- Job: sits on a toy motor's shaft and turns a gear wheel at 30:1 in a robot's shoulder and neck drives. With the motor off, it must hold the limb still.
- Datum: the motor's front face, on the shaft's axis.
- Motor: 2 mm knurled shaft ending at 9 mm; a round boss, 6.1 mm across, stands 1.6 mm proud of the face. Its own drag, from the current it draws running light, is about 0.28 mN·m.
- Wheel: acetal, 30 teeth, module 0.5, 20° pressure angle, 3 mm face, 15.7 mm over the tips. Its centre is 9.5 mm from the datum and 9.9 mm from the shaft's axis. Each flank leans 5.7°, right-handed, over half of the face and runs straight over the other half, so the teeth are 0.15 mm thicker at mid-face.
- Load: about 1 N along the shaft when the drive's clutch slips; 5,800 rpm loaded, about 12,000 running light.
- Room: 6.6 mm across, up to 16 mm from the datum.
- Indoors, greased once for life.
- 300,000 a year.

Holding a limb without power fixes the thread first. One start of 1.57 mm lead on a 5 mm pitch diameter slopes at 1 in 10, so a friction coefficient of about 0.1 stops the wheel from driving it back. Greased PA6 on acetal may have only 0.05. The wheel's 1 N then turns the shaft with 1 N × 2.5 mm × (0.1 - 0.05 / cos 20°), or about 0.12 mN·m, and the motor's own drag of about 0.28 mN·m holds that.

At 300,000 a year it is moulded, in PA6 to run against acetal. The tool splits along the axis, and a pin on a slide forms the bore.

The thread is 6 mm over the tips and 3.8 mm at the root. It runs from 6 to 13.5 mm off the motor's face, which covers the wheel on both sides of its centre. The grooves are cut 0.1 mm wider than standard to clear the wheel's teeth, which are thickest at mid-face.

The bore is 1.97 mm for a press fit and 6.5 mm deep. It then steps down to 1.2 mm, so the shaft's end meets the step and sets the worm 2.5 mm from the face, clear of the boss. About 0.9 mm of wall remains under the thread.

The part in build123d (millimetres):

```python
"""Worm. z = 0 is its end toward the motor, 2.5 mm off the motor's face; z points away from the motor."""

import math
from build123d import *

RIB_DRAFT = 0.011
CUT = Mode.SUBTRACT
PILOT = 2.1


def post(at, d, z0, z1, slope=RIB_DRAFT):
    """A round post or core pin of diameter d at z0, which narrows toward z1."""
    base, tip = Plane((*at, z0), x_dir=(0.6, 0.8, 0), z_dir=(0, 0, z1 - z0)), d / 2 - slope * abs(z1 - z0)
    return Solid.make_cone(d / 2, tip, abs(z1 - z0), base) if slope else Solid.make_cylinder(d / 2, abs(z1 - z0), base)


def turned(profile, at=(0, 0), side=1):
    """A body of revolution about z from (radius, height) points."""
    face = Face(Wire.make_polygon([(0.6 * r, 0.8 * r, side * z) for r, z in profile]))
    return Solid.revolve(face, 360, Axis.Z).moved(Location((*at, 0)))


def pilot(place, side, deep, d=PILOT, slope=0.0095):
    """A cored hole with a lead-in."""
    profile = [(0, -0.05), (d / 2 + 0.35, -0.05), (d / 2, 0.3), (d / 2 - slope * deep, deep), (0, deep)]
    return turned(profile, place[:2], side).moved(Location((0, 0, place[2])))


def bore(at, d, z0=-60, z1=60):
    return post(at, d, z0, z1, 0)


MODULE = 0.5
PRESSURE_ANGLE = 20
BACKLASH = 0.1
WHEEL_FACE = 3
MOTOR_SHAFT = 2
MOTOR_SHAFT_LONG = 9
PRESS = 0.03


def shaft_seat(start):
    """The bore of a gear that begins so far from the motor's face: it is pressed on until the shaft's end meets the step."""
    return [pilot((0, 0, 0), 1, MOTOR_SHAFT_LONG - start, MOTOR_SHAFT - PRESS, 0), bore((0, 0), 1.2)]


WORM_PITCH_R, WORM_LONG, WORM_HUB, WORM_START = 2.5, 11, 3.5, 2.5
WORM_SLOPE = MODULE / 2 / WORM_PITCH_R  # of its thread

lead, tip, root = math.pi * MODULE, WORM_PITCH_R + MODULE, WORM_PITCH_R - 1.2 * MODULE
half = lambda r: (lead - BACKLASH + WORM_SLOPE * WHEEL_FACE) / 4 + (r - WORM_PITCH_R) * math.tan(math.radians(PRESSURE_ANGLE))  # of the groove
with BuildPart() as turn:
    with BuildSketch(Plane.XZ):
        Polygon((root, -half(root)), (tip + 0.05, -half(tip + 0.05)), (tip + 0.05, half(tip + 0.05)), (root, half(root)), align=None)
    sweep(path=Edge.make_helix(lead, lead, WORM_PITCH_R), is_frenet=True)
with BuildPart() as worm:
    add(turned([(0, 0), (root + 0.3, 0), (root + 0.3, WORM_HUB - 0.8), (tip, WORM_HUB), (tip, WORM_LONG), (0, WORM_LONG)]))
    for k in range(1, 8):
        add(turn.part.moved(Location((0, 0, k * lead))), mode=CUT)
    add(shaft_seat(WORM_START), mode=CUT)

result = worm.part
```
